A folding handle on the lid of a pool robot's basket turns through 93° on two 3 mm steel pins, and each pin needs a bearing block that ties it to the lid. From the pin's axis, the lid's floor lies 8 mm below and is 2 mm thick, with a slot 12.2 mm wide along the pin that runs from 3.6 mm on one side to 8.1 mm on the other; the hollow handle leg leaves about 13 mm along the pin, and its top wall passes 3.8 mm from the axis. The user pulls up to 50 N on the handle, shared by two blocks, in sun and chlorinated water. We need 40,000 a year.

Each block takes 25 N upward, so it is put in from below and pulls against the lid's underside. A foot 16.5 mm long and 2 mm thick overlaps the slot by about 2.5 mm at both ends, so it needs no screw or glue. Once the pin is through the handle, the block cannot drop out.

Acetal runs on steel without grease and does not swell much in water. Plain grades chalk and crack in the sun, though, so the block must be moulded in a UV-stabilised acetal copolymer. Chlorine slowly attacks that too, so loaded blocks must still be aged in chlorinated water before the grade is settled. Pressure on the pin is only 25 / (3 × 12) = 0.7 MPa.

The head is rounded to 3.5 mm about the axis, which clears the handle's top wall. The block is 12 mm wide and its hole tapers from 3.4 to 3.1 mm, so the pin turns freely and the core pin draws out. A pocket from one face leaves walls of about 2 mm and avoids a thick, sinking middle. Everything draws in one direction, so the mould needs no slides.

The model, in build123d:

```python
"""Pivot lug. Comes up through the slot in the lid's floor; drawn from the pin's axis, with z along the pin and y up."""

import math
from build123d import *

POCKET_Z = 215
PIVOT_Z = 223
PIVOT_D = 3
LUG_W = 12


def tan(angle):
    return math.tan(math.radians(angle))


def polar(r, angle):
    return r * math.cos(math.radians(angle)), r * math.sin(math.radians(angle))


def rod(d, z0, z1, x=0, y=0, draft=0):
    """A boss or a pin, d across at z0, that narrows toward z1."""
    plane, h = Plane((x, y, z0), x_dir=(1, 0, 0), z_dir=(0, 0, z1 - z0)), abs(z1 - z0)
    return Solid.make_cone(d / 2, d / 2 - h * tan(draft), h, plane) if draft else Solid.make_cylinder(d / 2, h, plane)


def path(*points):
    """A closed outline of lines; a pair of points in a list is an arc through the first to the second."""
    edges, here = [], points[0]
    for p in (*points[1:], points[0]):
        end = p[1] if isinstance(p, list) else p
        if math.dist(here, end) > 1e-7:
            edges.append(Edge.make_three_point_arc(here, *p) if isinstance(p, list) else Edge.make_line(here, end))
        here = end
    return Wire(edges)


def oblong(x0, x1, y0, y1, r, d=0):
    """A rectangle with round corners, grown by d."""
    points = []
    for k, (x, y) in enumerate(((x1 - r, y1 - r), (x0 + r, y1 - r), (x0 + r, y0 + r), (x1 - r, y0 + r))):
        a, b, c = [(x + u, y + v) for u, v in (polar(r + d, 90 * k + t) for t in (0, 45, 90))]
        points += [a, [b, c]]
    return path(*points)


def taper(low, z0, high, z1):
    """The solid between two like outlines at two heights; straight edges give flat faces."""
    low, high = Pos(0, 0, z0) * low, Pos(0, 0, z1) * high
    flat = lambda a, b: Face(Wire.make_polygon([a @ 0, a @ 1, b @ 1, b @ 0]))
    walls = [flat(a, b) if a.geom_type == GeomType.LINE else Shell.make_loft([Wire([a]), Wire([b])], ruled=True).face() for a, b in zip(low.edges(), high.edges())]
    return Solid(Shell([Face(low), *walls, Face(high)]))


def pad(x0, x1, y0, y1, r, z0, z1, draft=0, d=0):
    """A block with round corners, as given at z0, that narrows toward z1."""
    return taper(oblong(x0, x1, y0, y1, r, d), z0, oblong(x0, x1, y0, y1, r, d - abs(z1 - z0) * tan(draft)), z1)


under = POCKET_Z - PIVOT_Z - 2

def outline(d):
    r, back = 3.5 - d, 8 - d
    return path((-r, under - d), (d - 6, under - d), (d - 6, under - 2 + d), (10.5 - d, under - 2 + d), (10.5 - d, under - d), (back, under - d), (back, (r - polar(back, 40)[0]) / polar(1, 40)[1]), polar(r, 40), [polar(r, 110), (-r, 0)])

with BuildPart() as lug:
    add(taper(outline(0), -LUG_W / 2, outline(LUG_W * tan(0.6)), LUG_W / 2))
    add([rod(PIVOT_D + 0.4, LUG_W / 2 + 0.1, -LUG_W / 2 - 0.1, draft=0.6), pad(-1.5, 6.1, under + 0.3, -3.8, 1, LUG_W / 2 + 1, -LUG_W / 2 + 2, 1)], mode=Mode.SUBTRACT)

result = lug.part
```
